- Lifts the lever of a paper punch after each stroke. This is the left-hand one of a mirrored pair.
- Datum: the lever's pivot axis, midway between two bracket walls 23 mm apart; y towards the user, z up.
- A 5 mm pivot pin runs through the middle.
- Fixed support: a lug near the outboard wall, 8.5 to 12.5 mm from the middle, its rear face at y −5.1, z −15 to −11.
- Moving support: the flat underside of the lever, 14.2 mm from the axis. The lever rests 35° above level and is pressed down by 50°.
- Torque: at least 350 N mm with the lever up and 900 N mm with it down; at most 1,300 N mm.
- Room: a punch head leaves 6 mm of radius behind the axis.
- Life: 10,000 full strokes, indoors.
- 50,000 a year.

A torsion spring suits a pin that is already there: it sits round the pivot and needs no room elsewhere. It is coiled from 2.1 mm wire to EN 10270-1 DH, then stress relieved.

About nine turns at 2.2 mm pitch fill 22 mm of the 23 mm between the walls. With the legs' own give, the rate is 14 N mm a degree. Fitted 30° wound, the spring gives 420 N mm with the lever up. At 80° it gives 1,120 N mm. Bending stress is then 32 × 1,120 / (π × 2.1³) = 1,230 MPa. That is high for this wire but should last the 10,000 strokes, to be proved by test.

The bore is 6 mm with the lever up and shrinks to about 5.9 mm with it down, still clear of the pin. The outside radius of 5.1 mm passes the punch head. A 19 mm leg hangs behind the lug, and the other rises at 25° to the lever to meet its underside. Pressing the lever winds the coil tighter.

The part in build123d (millimetres):

```python
"""Left spring, drawn as fitted with the lever up, already 30° wound.
Coil it with nine whole turns, a bore of 6.1 mm, and the lever's leg straight up when the fixed leg hangs straight down."""

from math import cos, radians, sin
from build123d import *

LEVER_T = 2
LEVER_ANGLE = 35
WEB_Z = 16.2
WIRE_D, COIL_BORE, COIL_PITCH, COILS = 2.1, 6, 2.2, 9
FIXED_LEG = 19
LEG_ANGLE = 25
COIL_R = (COIL_BORE + WIRE_D) / 2
LEVER_LEG = (WEB_Z - LEVER_T - (COIL_R + WIRE_D / 2) * cos(radians(LEG_ANGLE))) / sin(radians(LEG_ANGLE))
COIL_ANGLE = 360 * COILS + 90 - LEVER_ANGLE - LEG_ANGLE


def spring_path(side):
    """The fixed leg, outboard; the coil, about the x axis; the leg that bears under the lever's web."""
    length = COIL_PITCH * COIL_ANGLE / 360
    start = Plane((side * length / 2, 0, 0), x_dir=(0, -1, 0), z_dir=(-side, 0, 0))
    coil = start * Edge.make_helix(COIL_PITCH, length, COIL_R, lefthand=side < 0)
    leg = Vector(0, LEVER_LEG, 0).rotate(Axis.X, LEVER_ANGLE + LEG_ANGLE)
    return [Edge.make_line(coil @ 0 - Vector(0, 0, FIXED_LEG), coil @ 0), coil, Edge.make_line(coil @ 1, coil @ 1 + leg)]


side = -1

with BuildPart() as spring:
    for run in spring_path(side):
        with BuildSketch(Plane(run @ 0, z_dir=run % 0)):
            Circle(WIRE_D / 2)
        sweep(path=run, is_frenet=True)

result = spring.part
```
